The rotor of a tube pump carries the front ends of eight roller axles, keeps the tube on the rollers and comes off forwards for washing. From the shaft's axis and the collar that stops the rotor, a 7.98 mm stub with an M4 thread in its end reaches 16 mm forward; a separate rear flange, 2.5 mm thick, lies on the collar and brings 1.2 N·m through two 3 mm dowels on a 9.5 mm radius, beside two M3 screws; seen from the front, the dowels stand 40° and 220° clockwise from an axle, the screws 110° and 290°. The axles stand on an 18.5 mm radius with 2 mm ends, shoulders 14.8 mm apart and 10 mm rollers. The track comes within 25 mm of the axis, the front plate starts 21 mm forward with a 12 mm window, and 254 N can fall on one roller; yearly need is 300.

Front flange and core are one turned piece of 6061-T6, anodised, so the rollers' front holes and the shaft bore stay true to each other. The rear stays open for fitting the rollers.

The flange is 49 mm across. It stands 1 mm above the rollers to keep the tube on, and still clears the track by 0.5 mm. Its inner rim is bevelled 0.8 mm, so no sharp edge meets the running tube. The front rim is bevelled 0.3 mm, because the tube is laid in over it from the front and hands hold it at washing; a bare corner could nick either. The core is 25 mm, which leaves 1 mm to the rollers, and holds the flanges 15 mm apart, giving the axles 0.2 mm of float.

With 254 N at the middle of one roller, each axle end presses with 127 / (2 × 2.5) = 25 MPa.

One M4 countersunk screw holds the rotor. The bore ends 1.5 mm beyond the shaft's tip, so the screw pulls the rear flange onto the collar. An 11 mm boss, 2.5 mm long, gives depth for the screw's head and turns in the plate's window with 0.5 mm to spare.

CAD program (build123d, mm):

```python
"""Rotor. Front flange and core, along z from the flange's face."""

from build123d import *

ROLLERS = 8
PITCH_R = 18.5
EDGE_BREAK = 0.3  # of the front rim, over which the tube is laid in
ROTOR_D, ROTOR_L, FLANGE_T, RIM_BEVEL = 49, 20, 2.5, 0.8  # the flanges stand 1 over the rollers and keep the tube on them
CORE_D, HUB_D, BOSS_T, CORE_HOLE_R = 25, 11, 2.5, 9.5
CORE_L = ROTOR_L - FLANGE_T
MAIN_BEARING = (8, 12.5, 22, 7)
AXLE_HOLE = 2
SMALL_PIN_HOLE = 2.97
SHAFT_D = MAIN_BEARING[0]
AXLE_HOLES = [tuple(p.position)[:2] for p in PolarLocations(PITCH_R, ROLLERS)]
CORE_PINS, CORE_SCREWS = ([tuple(p.position)[:2] for p in PolarLocations(CORE_HOLE_R, 2, angle)] for angle in (40, 110))
TAP_DRILL, SUNK_HEAD_D = {3: 2.5, 4: 3.3, 5: 4.5}, {3: 6.72, 4: 8.96}
RIGHT = (1, 0, 0)
DOWN = (0, 0, -1)
UP = (0, 0, 1)
ON_BASE = (Align.CENTER, Align.CENTER, Align.MIN)


def at(x, y, z, way=UP):
    """A place whose z points the given way."""
    return Location(Plane((x, y, z), x_dir=UP if way[2] == 0 else RIGHT, z_dir=way))


def drill(places, d, depth):
    with Locations(*places):
        Cylinder(d / 2, depth, align=ON_BASE, mode=Mode.SUBTRACT)


def tap(places, d, depth):
    """A blind thread with its deeper core hole."""
    drill(places, d, depth)
    drill(places, TAP_DRILL[d], depth + 2)


def turned(*outline):
    """A round piece from its (radius, z) outline."""
    with BuildPart() as piece:
        with BuildSketch(Plane.XZ):
            Polygon(*outline, align=None)
        revolve(axis=Axis.Z)
    return piece.part


def countersink(places, d):
    """For an ISO 10642 screw; each place points into the metal."""
    with Locations(*places):
        Cone(SUNK_HEAD_D[d] / 2, d / 2, (SUNK_HEAD_D[d] - d) / 2, align=ON_BASE, mode=Mode.SUBTRACT)


r, core, boss = ROTOR_D / 2, CORE_D / 2, HUB_D / 2
with BuildPart() as rotor:
    add(turned((0, -BOSS_T), (boss, -BOSS_T), (boss, 0), (r - EDGE_BREAK, 0), (r, EDGE_BREAK), (r, FLANGE_T - RIM_BEVEL), (r - RIM_BEVEL, FLANGE_T),
               (core, FLANGE_T), (core, CORE_L), (0, CORE_L)))
    drill([(0, 0, FLANGE_T)], SHAFT_D, CORE_L)
    drill([(0, 0, -BOSS_T)], 4.5, CORE_L)
    countersink([(0, 0, -BOSS_T)], 4)
    drill(AXLE_HOLES, AXLE_HOLE, FLANGE_T)
    drill([at(x, y, CORE_L, DOWN) for x, y in CORE_PINS], SMALL_PIN_HOLE, 7)
    tap([at(x, y, CORE_L, DOWN) for x, y in CORE_SCREWS], 3, 7)

result = rotor.part
```
